A crop-spraying drone breaks liquid into droplets by throwing it off a spinning disc. Datum: the shoulder of the vertical motor shaft; heights count downward from it.

- Below the shoulder the shaft is 4 mm across with a flat 1.5 mm from its axis. It is threaded M4 from 9 to 15 mm, for a locknut 5 mm high.
- Liquid falls round the shaft out of a fixed neck, 22 mm inside and 30 mm outside, which ends 3 mm down.
- Flow is 1.2 L/min. Droplets must range from 100 to 400 µm by speed alone.
- The motor turns anticlockwise, seen from above, at up to 20,000 rpm and gives 0.06 N·m, or 0.12 N·m for moments.
- The liquid may be pesticide or fertiliser. The disc comes off for cleaning.
- 40,000 a year.

Droplet size follows about 3.8/ω × √(σ/ρD). With a 76 mm disc and water that gives 100 µm near 11,200 rpm and 400 µm near 2,800 rpm, inside the motor's range. At 100 µm, 1.2 L/min takes 0.034 N·m.

Acetal resists most sprays, is light and moulds accurately, which matters for balance. At 20,000 rpm the rim runs at 80 m/s, and the stress at the bore is about 7.5 MPa.

Liquid must first spread evenly, so it falls into a ring-shaped well, 7 mm deep, under the neck. From there it climbs the sloping wall to the rim. There 24 curved vanes, 2.5 mm high, bring it up to speed; without them it would slip on the smooth surface. They start about 24 mm from the axis, clear of the neck.

The hub is 9 mm high, from shoulder to thread, with a D-shaped bore that carries the torque. The nut sits in a recess below, so the disc comes off with one nut. The recess narrows from 12 to 10 mm, and a 7 mm socket can be 11 mm outside and jam short of the nut's flats: use a nut driver no more than 10 mm outside.

The model, in build123d:

```python
"""Atomizer disc. z points up, and the shaft's shoulder is at z = -234."""

from functools import cache
from math import cos, radians, sin
from build123d import *

DISC_D = 76
DISC_Z = -241
WELL_D = 44
WELL_Z = -250
DISC_HUB = (-243, -234)
VANES = 24
Z = Vector(0, 0, 1)


def polar(r, angle, centre=(0, 0)):
    return centre[0] + r * cos(radians(angle)), centre[1] + r * sin(radians(angle))


def outline(points, plane=Plane.XY):
    """A polygon on a plane; a third number rounds that corner."""
    if sum(a[0] * b[1] - a[1] * b[0] for a, b in zip(points, points[1:] + points[:1])) < 0:
        points = points[::-1]
    face = Face(Wire.make_polygon([p[:2] for p in points]))
    for p in points:
        if len(p) > 2 and p[2] > 0:
            face = face.fillet_2d(p[2], [face.vertices().sort_by_distance((p[0], p[1], 0))[0]])
    return plane * face


def rectangle(x0, y0, x1, y1, r=0):
    return [(x0, y0, r), (x1, y0, r), (x1, y1, r), (x0, y1, r)]


def level(z):
    return Plane.XY.offset(z)


def turn(profile, mode=Mode.ADD):
    """Revolves a profile of (radius, z) about the z axis."""
    revolve(outline(profile, Plane.XZ), Axis.Z, mode=mode)


def flatted(d, flat, z):
    """A D section: the flat lies that far from the axis."""
    return Face(Wire.make_circle(d / 2, level(z))) & outline(rectangle(-d, -d, flat, d), level(z))


DISC_UNDER = [(5, DISC_HUB[0], 0.8), (6, WELL_Z, 2), (WELL_D / 2 - 3, WELL_Z, 3), (WELL_D / 2 + 2, DISC_Z - 2, 1), (DISC_D / 2, DISC_Z - 2)]


def curved_vane(r0, r1, sweep_back, thick, z0, z1):
    points = [polar(r0 + (r1 - r0) * f, sweep_back * f * f) for f in (0, 0.5, 1)]
    return Solid.extrude(Face(Edge.make_three_point_arc(*((x, y, z0) for x, y in points)).offset_2d(thick / 2)), Z * (z1 - z0))


@cache
def make_atomizer_disc():
    with BuildPart() as part:
        turn([(0, DISC_HUB[0])] + DISC_UNDER + [(DISC_D / 2 - 0.2, DISC_Z), (WELL_D / 2 + 1, DISC_Z, 1), (WELL_D / 2 - 4, WELL_Z + 2, 1), (8, WELL_Z + 2, 1),
                                                (7, DISC_HUB[0] + 2, 1), (4.6, DISC_HUB[0] + 3, 1), (4.4, DISC_HUB[1]), (0, DISC_HUB[1])])
        vane = curved_vane(WELL_D / 2 + 2.5, DISC_D / 2 - 2, -12, 1.4, DISC_Z - 0.5, DISC_Z + 2.5)
        add([Rot(0, 0, 360 * k / VANES) * vane for k in range(VANES)])
        extrude(flatted(4.05, 1.55, DISC_HUB[0]), 10, dir=Z, mode=Mode.SUBTRACT)
    return part.part


result = make_atomizer_disc()
```
